The turning core of a door lock, taking 2.5 N·m from key to slider; 200,000 a year, greased. From its axis, x from mid-cylinder to the key, y sideways, z up, mm:
- housing: bore Ø13, inner face x5, flange seat Ø14.3 to x34.2
- cam: bore Ø13.1, wall x1.6
- clip: 0.8 thick, Ø11.6 inside, 2.5 tooth at +y
- key: 8.4×2.5, centre y2, x8.5–36; 0.6 vee grooves at y1.4 above, y2.6 below; upper +y edge chamfered 0.6
- pusher: Ø5.8, to x10.5
- slider: Ø5.8 hub, Ø9.8×3.2 wings centred z0.4, to x6.1
- pins: Ø2.9, noses Ø2.5, x30–12.5, pitch 3.5, shoulders stop at z−2.5
- side sliders: 6.5×1.5, x28.25–14.25, pitch 3.5, floor z1.85, travel 1.05; Ø1.3 pegs at y−0.65±0.45
- side bar: 20×1.5 at x21.25, down to z3.5; Ø1.5 springs 18.5 apart on z1.85
- hard pin: Ø2.02×4, x32.9, top z−2.2

I turn it from free-cutting brass bar, Ø12.95 for 0.05 mm of play, and nickel plate it. The Ø14 flange starts at x 34.27 and the Ø11.8 clip groove at 4.13, which gives 0.07 mm of end play each way.

The keyway is 2.6 mm high and opens to +y, so it can be slit and broached straight through. A rib 0.5 mm high enters the key's groove on each face, and a lip over the chamfered edge keeps the blade from sliding out sideways. At the mouth a Ø3.4 recess removes the ribs, so the key is centred before it meets them.

From the rear come a Ø6 guide to x 10.5 and a 3.4 mm slot to x 6.5. Pin holes are stepped from Ø3 to Ø2.6 at z −2.5.

From above I mill pockets 7.55 x 1.65 mm for the sliders, with windows for their pegs, and the bar's slot down to z 3.2, which is 0.3 mm below the bar's lowest position.

CAD program (FreeCAD, mm):

```python
"""Plug."""

import FreeCAD as App
import Part
from FreeCAD import Vector
from math import radians, tan

HALF_L = 35
CAM_SLOT_W = 10
BORE_D = 13
SEAT_DEPTH = 0.8
CODE = (2, 3, 4, 3, 1, 2)  # depth of cut at each stack, from the shoulder on
FIRST_PIN_X, PIN_PITCH = 30, 3.5
PIN_XS = [FIRST_PIN_X - i * PIN_PITCH for i in range(len(CODE))]
CHAMBER_D = 3
NOSE_HOLE_D = 2.6
PIN_STEP_Z = -2.5
SIDE_CODE = (1, 2, 2, 2, 1)  # the track's inner or outer lane at each slider, from the shoulder on
SIDE_XS = [x - PIN_PITCH / 2 for x in PIN_XS[:len(SIDE_CODE)]]
SIDE_T, SIDE_SLOT_W = 1.5, 1.65  # of sliders and bar alike
SIDE_L, SIDE_H, SIDE_Z = 6.5, 2, 1.85  # a slider's length, its height beside the gate, and the floor that it runs on
GATE_DEPTH = 0.65
BAR_X = SIDE_XS[2]
BAR_SPAN = 18.5
BAR_SPRING_XS = (BAR_X + BAR_SPAN / 2, BAR_X - BAR_SPAN / 2)
DOWEL_D = 2
DOWEL_X = 32.9
DOWEL_ROOM = 0.5
DOWEL_Z = -2.2
PLUG_D = BORE_D - 0.05
FLANGE_D, FACE_X, FACE_CHAMFER = 14, 36, 1
REAR_X, END_CHAMFER = 1.7, 0.3
GROOVE_D, GROOVE_W = 11.8, 0.9
END_PLAY = 0.07  # each way, at flange and clip: room for the nickel, yet under the pins' play in their holes
FLANGE_X = HALF_L - SEAT_DEPTH + END_PLAY
KEY_OFFSET, KEYWAY_W = 2, 2.6  # the pins meet the blade off its middle, so the dimples of its two faces miss each other
MOUTH_D, MOUTH_DEPTH, MOUTH_POINT = 3.4, 2.4, 118  # the ward ribs begin only where the key's tip has centred the blade
CLIP_T = 0.8
GROOVE_X = CAM_SLOT_W / 2 - CLIP_T - END_PLAY
STROKE = 2
HUB_HOLE_D = 6
DRIVE_SLOT_W = 3.4
WING_OFFSET = (DRIVE_SLOT_W - KEYWAY_W) / 2  # off the axis, so that the wings enter the cam at one angle only
SLOT_FLOOR_X = 6.5
KEY_T = 2.5
BLADE_W = 8.4
BLADE_L = 27.5
WARD_Y, WARD_DEPTH, EDGE_CHAMFER = -0.6, 0.6, 0.6
TRACK_Y = -2.65
TRACK_SWING = 0.45
LIP_Z = KEYWAY_W / 2 - EDGE_CHAMFER + 0.05
PEG_Y = KEY_OFFSET + TRACK_Y
SIDE_TRAVEL = 2 * TRACK_SWING + SIDE_SLOT_W - SIDE_T
GATE_Z = SIDE_Z + SIDE_H - GATE_DEPTH
KEY_TIP_X = FACE_X - BLADE_L
GUIDE_FLOOR_X = KEY_TIP_X + STROKE

X, Y, Z = Vector(1, 0, 0), Vector(0, 1, 0), Vector(0, 0, 1)


def journal(way):
    """The plug's outline from the cam to the flange: way 1 runs it toward the key, -1 would mirror it."""
    r = PLUG_D / 2
    return [(way * x, y) for x, y in [
        (REAR_X, r - END_CHAMFER), (REAR_X + END_CHAMFER, r), (GROOVE_X, r), (GROOVE_X, GROOVE_D / 2),
        (GROOVE_X + GROOVE_W, GROOVE_D / 2), (GROOVE_X + GROOVE_W, r), (FLANGE_X, r), (FLANGE_X, FLANGE_D / 2)]]


def keyway():
    """The keyway's section (y, z): a ward rib in the key's groove on each face, and a lip over its chamfer on the open side."""
    floor, wall = KEY_OFFSET - (BLADE_W + KEYWAY_W - KEY_T) / 2, KEYWAY_W / 2
    rib, edge = WARD_DEPTH - 0.1, KEY_OFFSET + BLADE_W / 2
    upper, lower = [[(floor, side * wall), (y - rib, side * wall), (y, side * (wall - rib)), (y + rib, side * wall)]
                    for side, y in ((1, KEY_OFFSET + WARD_Y), (-1, KEY_OFFSET - WARD_Y))]
    return [*lower, (FLANGE_D / 2, -wall), (FLANGE_D / 2, LIP_Z), (edge, LIP_Z), (edge - wall + LIP_Z, wall), *upper[::-1]]


def polygon_face(points):
    """The flat face within a closed run of points."""
    return Part.Face(Part.makePolygon([*points, points[0]]))


def turned(outline):
    """An outline (x, y) revolved about the X axis."""
    return polygon_face([Vector(x, y, 0) for x, y in outline]).revolve(Vector(0, 0, 0), X, 360)


def slot(center, along, length, width, height):
    """A round-ended slot, length overall, rising from the center of its floor."""
    reach, side, tip = along * ((length - width) / 2), Z.cross(along) * (width / 2), along * (length / 2)
    a, b = center - reach - side, center + reach - side
    c, d = center + reach + side, center - reach + side
    outline = Part.Wire([
        Part.LineSegment(a, b).toShape(),
        Part.Arc(b, center + tip, c).toShape(),
        Part.LineSegment(c, d).toShape(),
        Part.Arc(d, center - tip, a).toShape(),
    ])
    return Part.Face(outline).extrude(Z * height)


plug = turned([(REAR_X, 0), *journal(1), (FACE_X - FACE_CHAMFER, FLANGE_D / 2),
               (FACE_X, FLANGE_D / 2 - FACE_CHAMFER), (FACE_X, 0)])
plug = plug.cut(polygon_face([Vector(0, y, z) for y, z in keyway()]).extrude(X * FACE_X))

# guide for pusher and slider
plug = plug.cut(Part.makeCylinder(HUB_HOLE_D / 2, GUIDE_FLOOR_X, Vector(0, 0, 0), X))

# slot for the slider's wings
plug = plug.cut(Part.makeBox(2 * SLOT_FLOOR_X, FLANGE_D, DRIVE_SLOT_W,
                             Vector(-SLOT_FLOOR_X, -FLANGE_D / 2, WING_OFFSET - DRIVE_SLOT_W / 2)))

# stepped pin holes
for x in PIN_XS:
    plug = plug.cut(Part.makeCylinder(NOSE_HOLE_D / 2, PLUG_D, Vector(x, 0, 0), -Z))
    plug = plug.cut(Part.makeCylinder(CHAMBER_D / 2, PLUG_D, Vector(x, 0, PIN_STEP_Z), -Z))

# lead-in at the keyway's mouth
mouth_point_l = MOUTH_D / 2 / tan(radians(MOUTH_POINT / 2))
mouth = turned([(0, 0), (0, MOUTH_D / 2), (-MOUTH_DEPTH, MOUTH_D / 2), (-MOUTH_DEPTH - mouth_point_l, 0)])
plug = plug.cut(mouth.translated(Vector(FACE_X, KEY_OFFSET, 0)))

# for the anti-drill pin
plug = plug.cut(Part.makeCylinder(DOWEL_D / 2, PLUG_D, Vector(DOWEL_X, 0, DOWEL_Z + DOWEL_ROOM), -Z))

# slot for the side bar
plug = plug.cut(slot(Vector(BAR_X, 0, GATE_Z), X, BAR_SPAN + SIDE_SLOT_W, SIDE_SLOT_W, PLUG_D))

# pockets for its sliders and springs
for x in SIDE_XS:
    plug = plug.cut(slot(Vector(x, 0, SIDE_Z), Y, SIDE_L + SIDE_TRAVEL, SIDE_SLOT_W, PLUG_D))
for x in BAR_SPRING_XS:
    plug = plug.cut(Part.makeCylinder(SIDE_SLOT_W / 2, PLUG_D, Vector(x, 0, SIDE_Z)))

# windows for the pegs
for x in SIDE_XS:
    plug = plug.cut(slot(Vector(x, PEG_Y, 0), Y, 2 * TRACK_SWING + SIDE_SLOT_W, SIDE_SLOT_W, SIDE_Z))

result = plug.removeSplitter()
Part.show(result)
```
